At the top of a glass insulator in an outdoor power-line string, this piece hangs on the ball above and carries 70 kN. Measured down from the ball's bearing point, the ball (up to 33.3 mm across and 13.4 mm high, bearing radius 23 mm, shank up to 17 mm) enters from one side, and a hairpin lock at 16.5 mm, 9.1 mm wide and 5.5 mm high with a 14 mm eye, passes through the opposite wall; drawn back, its tips end 5.2 mm inside the hole's inner edge and 7.1 mm off centre, and must clear the ball. Mortar at least 2 mm thick joins the piece to a ribbed glass head, 55.6 mm across, whose top is at 30 mm; the lower rim rests on 0.8 mm of felt over flat glass at 80 mm, a rating mark needs a place, and 300,000 are made a year.

Ductile iron, sand-cast over two cores, gives the bell and the undercut socket in one piece. Zinc protects it outdoors.

The bell grips by shape. Its lip is 61 mm wide, so the glass head passes with 2.7 mm for mortar, and it opens to 65 mm behind. Pulled up, the taper wedges on the set mortar. The bell's weakest ring, higher up, is 72 mm outside and 61.4 mm inside, giving about 1,110 mm² and 63 MPa at 70 kN. A bead thickens the rim.

The ball enters through an opening 15.5 mm high and rises in a room 22 mm high to a spherical seat of 23 mm radius. The slot is 20 mm wide.

The lock's 10 mm hole is drilled, with a 16 mm counterbore for the eye's shoulders. A recess puts the hole's inner edge 21 mm from the axis, so the drawn tips lie 17.3 mm out, clear of the largest ball's 16.65 mm. A panel raised 0.4 mm takes the rating mark.

The part in CadQuery (millimetres):

```python
"""Cap. z runs up the axis; the ball's bearing point is at z = 179.5 (SEAT_TOP), and the ball enters from +X."""

import cadquery as cq
from math import cos, radians, sin, sqrt, tan

WING_TOP = 99.5
CUSHION_T = 1
SQUEEZED = 0.8  # what is left of the felt's thickness under the rim
CAP_RIM, CAP_TOP = WING_TOP + SQUEEZED * CUSHION_T, 187.5
BELL_R, BEAD_R, BEAD_Z = 38, 41.5, 106
LIP_R, POCKET_R, POCKET_TOP = 30.5, 32.5, 152.5  # the lip wedges on the outer cement
SHOULDER_ROUND, MOUTH_ROUND = 5, 1.5
PANEL_W, PANEL_H, PANEL_Z, PANEL_RISE = 24, 11, 119.5, 0.4  # the raised panel for the rating mark
BELL_OUTSIDE = [(0, CAP_RIM), (BELL_R, CAP_RIM, 2), (BEAD_R, BEAD_Z, 3),
                (BELL_R, 110.5, 6), (BELL_R, 133, 45), (34, 148, 15), (28, 157), (0, 157)]
BELL_INSIDE = [(LIP_R, BEAD_Z, 4), (POCKET_R, 117, 10), (POCKET_R, 130, 30), (29, POCKET_TOP, 17), (0, POCKET_TOP)]
SOCKET_ROWS = [  # z, reach to the back, reach to the entry, half width, fullness of the cheeks (2 is an ellipse)
    (145, 33, 33, 33, 2),
    (151, 31.5, 31, 31.5, 2.1),
    (157, 29, 28.5, 30, 2.7),
    (163, 27, 26.5, 29.5, 4),
    (170, 27, 26.5, 29.5, 4),
    (176, 26.5, 25.5, 28.5, 3.6),
    (181, 24, 23.5, 26, 3.2),
    (185, 20, 20, 21.5, 3),
    (CAP_TOP, 13, 14, 14, 3),
]
SEAT_TOP = CAP_TOP - 8
SLOT_W, ROOM_D, ROOM_H, ENTRY_W, ENTRY_H, ROOM_ROUND = 20, 36, 22, 35.5, 15.5, 3
FLOOR = SEAT_TOP - ROOM_H
HOLE_D, COUNTERBORE_D, THROAT, DRILL_POINT = 10, 16, 2.5, 118
RECESS_X, RECESS_W, RECESS_H = -21, 21, 12  # it takes the drawn pin's tips, clear of the ball
HOLE_Z = FLOOR + 5.5
THROAT_X = RECESS_X - THROAT
STEP_X = THROAT_X - (COUNTERBORE_D - HOLE_D) / 2 / tan(radians(DRILL_POINT / 2))
SEAT_R = 23
NECK_R = 3


def turned(outline):
    """The solid that an outline gives about the z axis."""
    points = [point[:2] for point in outline]
    section = cq.Sketch().polygon([*points, points[0]])
    for r, z, radius in (point for point in outline if len(point) == 3):
        section = section.vertices(cq.selectors.NearestToPointSelector((r, z, 0))).fillet(radius).reset()
    return cq.Workplane("XZ").placeSketch(section).revolve(360, (0, 0, 0), (0, 1, 0))


def ball_section(start, width, height, corner):
    """Half section of the ball's room in the socket, closed from a start on its seat down to its flat floor."""
    r = width / 2
    edge = r - corner
    high = height - SEAT_R + sqrt((SEAT_R - corner) ** 2 - edge**2)
    seat_centre = cq.Vector(0, height - SEAT_R)
    seat = seat_centre + (cq.Vector(edge, high) - seat_centre).normalized() * SEAT_R
    return (
        start.radiusArc(seat, SEAT_R)
        .radiusArc((r, high), corner)
        .lineTo(r, corner)
        .radiusArc((edge, 0), corner)
        .close()
    )


def socket_plan(back, front, side, fullness):
    """Points round one section of the socket's body."""
    for angle in range(0, 360, 15):
        x, y = cos(radians(angle)), sin(radians(angle))
        reach, n = (front, fullness) if x > 0 else (back, 2)
        scale = (abs(x / reach) ** n + abs(y / side) ** n) ** (1 / n)
        yield x / scale, y / scale


def mark_panel():
    outline = cq.Sketch().rect(PANEL_W, PANEL_H).vertices().fillet(1).reset()
    return (
        cq.Workplane("XZ", origin=(0, -POCKET_R, PANEL_Z))
        .placeSketch(outline)
        .extrude(BEAD_R - POCKET_R, taper=3)
        .intersect(cq.Workplane("XY", origin=(0, 0, PANEL_Z)).cylinder(2 * PANEL_H, BELL_R + PANEL_RISE))
    )


def cap_body():
    """The cap's outside: a round bell that flows into the socket's back and cheeks."""
    sections = [
        cq.Workplane("XY", origin=(0, 0, z)).spline(list(socket_plan(*row)), periodic=True, makeWire=True).val()
        for z, *row in SOCKET_ROWS
    ]
    return (
        cq.Workplane(obj=cq.Solid.makeLoft(sections))
        .union(turned(BELL_OUTSIDE))
        .edges("%BSPLINE").edges("<Z")
        .fillet(SHOULDER_ROUND)
        .union(mark_panel())
    )


def socket_room():
    """The ball's seat, its low side entry, the slot for its shank and the recess for the split pin's tips."""
    neck_x = SLOT_W / 2 + NECK_R
    neck_rise = sqrt((SEAT_R + NECK_R) ** 2 - neck_x**2)
    share = SEAT_R / (SEAT_R + NECK_R)
    neck = (
        cq.Workplane("XZ", origin=(0, 0, FLOOR))
        .moveTo(0, 0)
        .lineTo(0, BELL_R)
        .lineTo(SLOT_W / 2, BELL_R)
        .lineTo(SLOT_W / 2, ROOM_H - SEAT_R + neck_rise)
        .radiusArc((neck_x * share, ROOM_H - SEAT_R + neck_rise * share), -NECK_R)
    )
    seat = ball_section(neck, ROOM_D, ROOM_H, ROOM_ROUND).revolve(360, (0, 0, 0), (0, 1, 0))
    entry_middle = cq.Workplane("YZ", origin=(0, 0, FLOOR)).moveTo(0, 0).lineTo(0, ENTRY_H)
    entry = (
        ball_section(entry_middle, ENTRY_W, ENTRY_H, ROOM_ROUND)
        .extrude(BELL_R)
        .mirror("XZ", union=True)
    )
    slot = cq.Workplane("XY", origin=(0, 0, FLOOR)).box(BELL_R, SLOT_W, BELL_R, centered=(False, True, False))
    recess = (
        cq.Workplane("XY", origin=(RECESS_X, 0, FLOOR))
        .box(-RECESS_X, RECESS_W, RECESS_H, centered=(False, True, False))
        .edges()
        .fillet(ROOM_ROUND)
    )
    return seat.union(entry).union(slot).union(recess)


def cap_casting():
    """The cap before its hole is drilled."""
    room = socket_room()

    def on_room(edge):
        middle = cq.Vertex.makeVertex(*edge.positionAt(0.5).toTuple())
        return room.val().distance(middle) < 0.01

    return (
        cap_body()
        .cut(turned([(0, WING_TOP), (LIP_R, WING_TOP), *BELL_INSIDE]))
        .cut(room)
        .faces("%BSPLINE or >Z")
        .edges()
        .filter(on_room)
        .fillet(MOUTH_ROUND)
    )


hole = (
    cq.Workplane("XY", origin=(0, 0, HOLE_Z))
    .polyline([(0, 0), (0, HOLE_D / 2), (THROAT_X, HOLE_D / 2), (STEP_X, COUNTERBORE_D / 2),
               (-BELL_R, COUNTERBORE_D / 2), (-BELL_R, 0)])
    .close()
    .revolve(360, (0, 0, 0), (1, 0, 0))
)

result = cap_casting().cut(hole)
```
